Where customers take their ice cream, a hand must find only the cup. The hood closes the space behind the hatch above, below and on the left; a back plate and a moving clear shield close the rest. From the hatch's centre line, its sill and the door's outer face: the opening is 243 mm high, 112 mm wide at the sill and 148 mm at the top, and the door's gear reaches 25 mm back. When the shutter is up, its back face is only 12 mm back and its lower edge at 238 mm; the rack and pinion that lift it are then just above the hood. The cabinet's left wall is at -88 mm; the post behind it has two M5 nuts, 71.5 mm back and 13 and 186 mm high. The back plate is welded to the hood 157 mm back. The shield arrives on the right, its inner face at +80 mm, 4 mm thick, from -23 to 207 mm high and from 28 mm back. The cup's centre is 110 mm back, and its holder reaches down to -18 mm. A small light sensor must look down across the opening 35 mm back; its M3 screw is 16 mm left of the centre line. Ice cream drips here, and a trough lies below. Yearly need: 200.

Roof, left wall and floor are one strip of 2 mm stainless sheet with four folds, so a hand meets no seam between them and wiping is easy. It is laser-cut, folded and tapped for the sensor.

The floor lies at -27 mm, 9 mm under the cup's holder. The roof is at 246 mm, just above the opening, but the shield ends lower, so the roof steps down on the right to 209 mm and passes 2 mm over it. Floor and step both end above and below the middle of the shield's thickness, which leaves gaps of only 4 and 2 mm there. The front edge is 28 mm back, 3 mm clear of the door's gear. With the shutter up, the folded strip alone would let a finger reach that gear: 16 mm would be open between the shutter and the roof's front edge, and another 16 mm above the step, between the roof's drop and the door's right guide. So a 2 mm plate, 19 mm wide and 22 mm high, is welded upright on the step's front edge. It ends at 233 mm, because the topping box to the right of the roof slides out over it at 235 mm. The rest is asked of the shutter's designer: a 2 mm steel angle, 154 mm wide, welded across the shutter's back. Its upper leg lies 8 mm above the shutter's lower edge and reaches back to 25 mm, where its lip hangs down to the height of that edge. With the shutter up, the leg is level with the roof, at 246 mm, and leaves 3 mm; the lip leaves 6 mm over the plate. Until the shutter has this angle, fingers still reach the gear. Nine slots in the floor let drips through to the trough; at 5 mm wide they are too narrow for a finger. Two M5 screws through the left wall hold the hood.

The part in CadQuery (millimetres):

```python
"""Hood. x runs right from the kiosk's middle, y back from the door's outer face and z up from the floor; the hatch's centre line is at x = -311 and its sill at z = 757."""

import cadquery as cq

CLEAR = {3: 3.4, 4: 4.5, 5: 5.5, 6: 6.6, 8: 9}  # clearance holes by thread

DEPTH = 800
PLATE = 1.5
LINER = 1
DOOR, SEAM = 47, 3
BODY_Y = DOOR + SEAM
TUBE = 40
BAY = 400  # half the clear width between the uprights
POST_Y = (BODY_Y + PLATE + TUBE / 2, DEPTH - PLATE - TUBE / 2)
SHELF_Z, SHELF_T = 990, 2  # top of the rails under the freezer
SHELF_TOP = SHELF_Z + SHELF_T
CUP_Y = 110  # the line that the cup runs along
SHIELD_T, SHIELD_X, SHIELD_Y, SHIELD_Z = 4, (80, 50), (28, 162), (734, 790, 964)
HATCH_X, HATCH_Z, HATCH_HIGH = -311, 757, 243
HOOD_T, HOOD_X, HOOD_Y = 2, (LINER - BAY, -250, HATCH_X + SHIELD_X[0] + SHIELD_T / 2), (SHIELD_Y[0], 157)
HOOD_FLOOR, HOOD_STEP, HOOD_Z = SHIELD_Z[0] - 4, SHIELD_Z[2] + 2, HATCH_Z + HATCH_HIGH + 3
HAND_SENSOR_Y = HOOD_Y[0] + 7  # it looks down across the opening, between the shutter and the cup
STEP_PLATE_TOP = SHELF_TOP - 2  # the topping box slides out over the step's front plate

left, step, right = HOOD_X

# the two faces of the bent sheet, as (x, z)
near = [
    (right, HOOD_FLOOR),
    (left + HOOD_T, HOOD_FLOOR),
    (left + HOOD_T, HOOD_Z),
    (step, HOOD_Z),
    (step, HOOD_STEP),
    (right, HOOD_STEP),
]
far = [
    (right, HOOD_FLOOR - HOOD_T),
    (left, HOOD_FLOOR - HOOD_T),
    (left, HOOD_Z + HOOD_T),
    (step + HOOD_T, HOOD_Z + HOOD_T),
    (step + HOOD_T, HOOD_STEP + HOOD_T),
    (right, HOOD_STEP + HOOD_T),
]
# the last bend turns the other way
inside = near[1:4] + [far[4]]
outside = far[1:4] + [near[4]]


def corner_in(corners):
    return lambda e: (round(e.Center().x, 3), round(e.Center().z, 3)) in corners


hood = (
    cq.Workplane("XZ", origin=(0, HOOD_Y[0], 0))
    .polyline(near + far[::-1])
    .close()
    .extrude(HOOD_Y[0] - HOOD_Y[1])
    .edges("|Y")
    .filter(corner_in(inside))
    .fillet(HOOD_T)
    .edges("|Y")
    .filter(corner_in(outside))
    .fillet(2 * HOOD_T)
)

# the step's front plate keeps fingers from the door's gear; it is welded on, and so drawn half into the sheet
plate_x, plate_z = step + HOOD_T / 2, HOOD_STEP + HOOD_T / 2
step_plate = (
    cq.Workplane(origin=(plate_x, HOOD_Y[0], plate_z))
    .box(right - plate_x, HOOD_T, STEP_PLATE_TOP - plate_z, centered=False)
    .edges("<X and <Z")
    .fillet(1.5 * HOOD_T)
)
hood = hood.union(step_plate)

# drips fall through into the trough
slots = (
    cq.Workplane(origin=(HATCH_X, CUP_Y, HOOD_FLOOR - HOOD_T))
    .rarray(14, 1, 9, 1)
    .slot2D(70, 5, 90)
    .extrude(HOOD_T)
)
screw_holes = (
    cq.Workplane("YZ", origin=(left, POST_Y[0], 0))
    .pushPoints([(0, HOOD_FLOOR + 40), (0, HOOD_Z - 60)])
    .circle(CLEAR[5] / 2)
    .extrude(HOOD_T)
)
sensor_hole = (
    cq.Workplane(origin=(HATCH_X - 16, HAND_SENSOR_Y, HOOD_Z))
    .circle(3 / 2)
    .extrude(HOOD_T)
)

result = hood.cut(slots).cut(screw_holes).cut(sensor_hole)
```
